Datum: middle of the rail; x along the craft, y outward, z up.
- Job: one of two main beams of a spraying drone. It joins the arm-carrying ends and bears half of a 30 kg tank on its top.
- Decks lie at z = ±20, with 5.5 mm holes at x = ±264, ±290, ±316 and ±342, y = 0.
- Three cross members butt at y = -10, x = -243, 90 and 228, with M4 threads at z = ±14.
- Outside, at y = 10: leg sockets (4.5 mm holes at x = ±177 and ±197, z = ±14), power inlet (3.4 mm holes at x = 104 and 162, z = ±14), canopy screws M3 at x = ±255, z = -14.
- Tank screws, M4 x 30, enter from outside at x = -154 and 22, z = -14; they are held fast here and stick out inward.
- Power leads, bundled to 15.5 mm, enter from outside at x = 133 and leave inward near x = ±281.
- Bending: 230 N·m at x = 22.
- Outdoors, spray drift. 400 a year.

Nearly everything on the craft screws to this beam, and the leads need a way through it. That asks for a hollow section with thick top and bottom. I take a 6061 extrusion of 20 x 40 mm with 2 mm webs and 9 mm flanges. The flanges give the M5 deck screws 9 mm of thread without inserts, and the cross holes at z = ±14 run through them. The hollow is 16 x 22 mm, so the 15.5 mm bundle fits.

The weakest place is the tank screw hole at x = 22. With one flange drilled, 230 N·m gives about 77 MPa, well inside 6061-T6.

The piece is sawn to 702 mm, then milled and jig-drilled. A 58 x 21 mm slot in the outer web lets the leads in, and two of 54 x 20 mm in the inner web let them out. All have round ends and stay in the webs, which add little to the bending strength. Anodising guards it against spray.

CAD program (build123d, mm):

```python
"""Right rail."""

import math
from build123d import *

Y = Vector(0, 1, 0)
Z = Vector(0, 0, 1)
BOTH = (-1, 1)
PITCH = {3: 0.5, 4: 0.7, 5: 0.8, 6: 1.0}  # ISO 261 coarse threads
CLEAR = {3: 3.4, 4: 4.5, 5: 5.5}  # ISO 273 medium clearance holes


def tan(angle):
    return math.tan(math.radians(angle))


def grid(xs, ys):
    return [(x, y) for x in xs for y in ys]


def pair(size, middle=0):
    return (middle - size, middle + size)


RAIL_W, RAIL_H, RAIL_WEB, RAIL_FLANGE = 20, 40, 2, 9  # thick flanges take the threads
RAIL_END = 351
FLANGE_Z = 14
RAIL_SLOT_X, RAIL_SLOT = 281, (54, 20)  # cable way
CROSS_X = (-243, 90, 228)
DECK_RAIL_X = (264, 290, 316, 342)
LEG_X = 187
LEG_SCREW_X = 10
TANK_X = -76
TANK_LUG_X = (-78, 98)
CANOPY_SCREW_X = 255
INLET_X = 133
INLET_SCREW_X = 29
INLET_SLOT = (58, 21, 10)


def pad(length, width, radius, at=(0, 0, 0), plane=Plane.XY):
    """A rectangle with round corners; with a radius of half its width, a slot."""
    with BuildSketch() as sketch:
        if 2 * radius == min(length, width):
            SlotOverall(max(length, width), 2 * radius, rotation=0 if length > width else 90)
        else:
            RectangleRounded(length, width, radius)
    return plane.location * Pos(*at) * sketch.sketch.face()


def hole(at, along, d, depth, **more):
    return {"at": Vector(at), "along": Vector(along), "d": d, "depth": depth, **more}


def tapped(at, along, size, length, depth=None, pitch=None):
    lead = pitch or PITCH[size]
    return hole(at, along, size - lead, depth or length + 3 * lead, tap=size, tap_depth=length, pitch=lead)


def drilled(holes):
    """What drills, reamers and taps take away."""
    tools = []
    for h in holes:
        r, deep = h.get("ream", h["d"]) / 2, h["depth"]
        mouth = [(h["tap"] / 2, 0), (h["tap"] / 2, h["tap_depth"]), (r, h["tap_depth"])] if "tap" in h else [(r, 0)]
        section = Face(Wire.make_polygon([(u, 0, v) for u, v in [(0, 0), *mouth, (r, deep), (0, deep + r * tan(31))]]))
        tools.append(Plane(h["at"], z_dir=h["along"]) * Solid.revolve(section, 360, Axis.Z))
    return tools


def rail_section(plane):
    with BuildSketch(plane) as section:
        Rectangle(RAIL_W, RAIL_H)
        Rectangle(RAIL_W - 2 * RAIL_WEB, RAIL_H - 2 * RAIL_FLANGE, mode=Mode.SUBTRACT)
    return section.sketch


def rail_holes(side):
    face, inward, rows = side * RAIL_W / 2, -side * Y, pair(FLANGE_Z)
    return [*(tapped((e * x, 0, s * RAIL_H / 2), -s * Z, 5, RAIL_FLANGE + 2, RAIL_FLANGE + 3) for e in BOTH for x in DECK_RAIL_X for s in BOTH),
            *(tapped((x, face, z), inward, 4, 10) for e in BOTH for x, z in grid(pair(LEG_SCREW_X, e * LEG_X), rows)),
            *(tapped((x, face, z), inward, 3, 8) for x, z in grid(pair(INLET_SCREW_X, INLET_X), rows) if side > 0),
            *(tapped((x, face, -FLANGE_Z), inward, 3, 8) for x in pair(CANOPY_SCREW_X)),
            *(hole((x, face, z), inward, CLEAR[4], RAIL_W + 1) for x, z in grid(CROSS_X, rows)),
            *(h for x in TANK_LUG_X for h in (hole((TANK_X + x, face, -FLANGE_Z), inward, CLEAR[4], RAIL_W / 2), tapped((TANK_X + x, -face, -FLANGE_Z), -inward, 4, RAIL_W / 2 + 2)))]


side = 1

with BuildPart() as part:
    extrude(rail_section(Plane.YZ), RAIL_END, both=True)
    for x in pair(RAIL_SLOT_X):
        extrude(pad(*RAIL_SLOT, RAIL_SLOT[1] / 2, (x, 0, 0), Plane.XZ), RAIL_W, dir=-side * Y, mode=Mode.SUBTRACT)
    if side > 0:
        extrude(pad(*INLET_SLOT, (INLET_X, 0, 0), Plane.XZ), RAIL_W, dir=Y, mode=Mode.SUBTRACT)
    add(drilled(rail_holes(side)), mode=Mode.SUBTRACT)

result = part.part
```
